This leg joins a wheel hub to the edge of a small rover's deck, front left and rear right. Ten a year are needed. Datum: the wheel's axis, at the inboard face of the hub's collar; x along the rover toward its middle, y up, and depth inboard.

- Hub: a 32 mm sleeve runs inboard from the collar. Four M3 screws come through 4.5 mm holes in the collar at x, y = ±18.5 mm.
- The hub's outer cap is clocked to the leg by two 3 mm dowels at x = ±19.5 mm, y = 0, which also pass the collar in 4.5 mm holes.
- Deck: 4 mm holes for M3 screws at x = -38.5 and 72.5 mm, y = 61 mm, through a skirt whose inner face is 18 mm deep and whose lower edge is at y = 56 mm. Behind it is a channel 8 mm wide, its ceiling 3.5 mm above the hole centres.
- The deck rests on the leg and must turn it into line before the hub is clamped.
- Load: 50 N down, possibly all at the farther deck hole.
- Dusty indoor air.

Hub and deck edge lie in planes 18 mm apart, so the leg must step inboard as it rises. I cut it from 4 mm 5052-H32, which bends without cracking, and give it two 36 degree bends. The first starts 24 mm above the axis, just clear of the hub ring, which stays flat.

Two struts, 7 mm wide, run from a lobed 46 mm ring to the deck holes. With 50 N on the longer one as a free cantilever, bending is 50 x 54 / 32.7 = 83 MPa in its plane and 50 x 18 / 18.7 = 48 across it. The sum, 131 MPa, is below the yield of about 190.

Bending is too coarse for the fits, so bore, holes and eyes are milled afterwards. The 32.1 mm bore lets the leg turn on the sleeve. The eyes are faced to 0.2 mm from the skirt and topped flat 3.5 mm above their holes, where the deck rests. A 1 mm bevel leads them in. Ring and eyes are tapped M3.

CAD program (build123d, mm):

```python
"""Leg A. Front left and rear right. The deck's skin rests on the eyes' flats, and so turns the leg on its hub until the screw holes are in line.
z = 0 is the ring's inboard face, 4 inboard of the collar's; z points outboard."""

from math import atan2, cos, degrees, dist, radians, sin
from build123d import *

DOWEL_PRESS = 2.98
LEAD_IN = 0.3
TIP_R = 72.5
AXLE_X = 77.5
AXLE_Z = TIP_R
DECK_L = 250
DECK_W = 140
DECK_Z = 138.5
EDGE_SCREWS, EDGE_SCREW_DOWN = (5, 116), 5
CHANNEL_SKIN = 1.5
RIM = 2
LEG_T, LEG_OUT, LEG_ANGLE, LEG_KNEE, STRUT_W, EYE_R = 4, 82, 36, 24, 7, 4
EYE_PLAY, EYE_SKIM, EYE_FACE, EYE_LEAD = 0.2, 0.5, 5.5, 1  # the eyes are faced and topped after bending, from EYE_FACE under their holes
LEG_BORE, LEG_BORE_CUT = 32.1, 31  # the leg's pilot on the hub's sleeve, as milled and as cut
LEG_R, LEG_K = 5, 0.43  # the struts lean inboard between two brake bends
RING_D = 46
LOBE_AT = 18.5
LOBE_R = 5
LOBE_ROOT = 3
DOWEL_AT = 19.5
LOBES = [(s * LOBE_AT, t * LOBE_AT) for s, t in ((1, 1), (-1, 1), (-1, -1), (1, -1))]
DOWELS = [(-DOWEL_AT, 0), (DOWEL_AT, 0)]


def bar(a, b, width):
    """A strip from a to b."""
    return Pos((a[0] + b[0]) / 2, (a[1] + b[1]) / 2) * Rot(0, 0, degrees(atan2(b[1] - a[1], b[0] - a[0]))) * Rectangle(dist(a, b), width, mode=Mode.PRIVATE)


def at_radius(vertices, r):
    return [v for v in vertices if abs(dist((v.X, v.Y), (0, 0)) - r) < 0.01]


def rims(part, d, z):
    """The round edges of that diameter at that height."""
    return [e for e in part.edges().filter_by(GeomType.CIRCLE) if abs(e.radius - d / 2) < 0.001 and abs(e.arc_center.Z - z) < 0.001]


def lobed_outline():
    with BuildSketch() as ring:
        Circle(RING_D / 2)
        with GridLocations(2 * LOBE_AT, 2 * LOBE_AT, 2, 2):
            Circle(LOBE_R)
        fillet(at_radius(ring.vertices(), RING_D / 2), LOBE_ROOT)
    return ring.sketch


EYE_Z = DECK_W / 2 - RIM - EYE_PLAY - LEG_OUT
LEG_STEP = LEG_T - EYE_Z - EYE_SKIM
LEG_ARC = radians(LEG_ANGLE) * (LEG_R + LEG_K * LEG_T)
LEG_SLOPE = (LEG_STEP - (2 * LEG_R + LEG_T) * (1 - cos(radians(LEG_ANGLE)))) / sin(radians(LEG_ANGLE))
LEG_HIP = LEG_KNEE + LEG_ARC + LEG_SLOPE
LEG_LOSS = 2 * LEG_ARC + LEG_SLOPE - (2 * LEG_R + LEG_T) * sin(radians(LEG_ANGLE)) - LEG_SLOPE * cos(radians(LEG_ANGLE))
EYE_Y, EYE_FLAT = DECK_Z - EDGE_SCREW_DOWN - AXLE_Z, EDGE_SCREW_DOWN - CHANNEL_SKIN
EYES_X = (AXLE_X - EDGE_SCREWS[1], AXLE_X - EDGE_SCREWS[0])


def leg_blank():
    """The hub ring with its end strut and its middle strut, in the flat."""
    eyes = [(x, EYE_Y + LEG_LOSS) for x in EYES_X]
    with BuildSketch() as blank:
        add(lobed_outline())
        for foot, eye in zip((-LOBE_AT, LOBE_AT), eyes):
            add(bar((foot, LOBE_AT), eye, STRUT_W))
        with Locations(*eyes):
            Circle(EYE_R)
        Circle(LEG_BORE_CUT / 2, mode=Mode.SUBTRACT)
    return blank.sketch


blank = leg_blank()
band = lambda y0, y1: blank & Pos(0, y0) * Rectangle(DECK_L, y1 - y0, align=(Align.CENTER, Align.MIN))
about = lambda y, z, angle: Pos(0, y, z) * Rot(angle, 0, 0) * Pos(0, -y, -z)
knee = lambda f: about(LEG_KNEE, -LEG_R, -f * LEG_ANGLE) * Pos(0, -f * LEG_ARC)
hip = lambda f: knee(1) * about(LEG_HIP, LEG_T + LEG_R, f * LEG_ANGLE) * Pos(0, -f * LEG_ARC)
flats = [(band(-RING_D, LEG_KNEE), Location()), (band(LEG_KNEE + LEG_ARC, LEG_HIP), knee(1)), (band(LEG_HIP + LEG_ARC, DECK_W), hip(1))]
bends = []
for start, place in ((LEG_KNEE, knee), (LEG_HIP, hip)):
    lines = [(f, band(start + f * LEG_ARC, DECK_W).edges().group_by(Axis.Y)[0].sort_by(Axis.X)) for f in (0, 0.25, 0.5, 0.75, 1)]
    bends += zip(*[[place(f) * Face.extrude(line, (0, 0, LEG_T)) for line in pair] for f, pair in lines])
with BuildPart() as leg:
    for flat, place in flats:
        extrude(place * flat, LEG_T, dir=Plane(place).z_dir)
    for sections in bends:
        loft(sections)
    with BuildSketch(Plane.YZ):
        top, back = EYE_Y + EYE_FLAT, EYE_Z - 2 * LEG_T
        Polygon((EYE_Y - EYE_FACE, 0), (EYE_Y - EYE_FACE, EYE_Z), (top - EYE_LEAD, EYE_Z), (top, EYE_Z - EYE_LEAD), (top, back), (top + EYE_R, back), (top + EYE_R, 0), align=None)
    extrude(amount=DECK_L, both=True, mode=Mode.SUBTRACT)
    Hole(LEG_BORE / 2)
    chamfer(rims(leg, LEG_BORE, LEG_T), LEAD_IN)
    with Locations(*DOWELS):
        Hole(DOWEL_PRESS / 2)
    with Locations(*LOBES, *[(x, EYE_Y) for x in EYES_X]):
        Hole(3 / 2)

result = leg.part
```
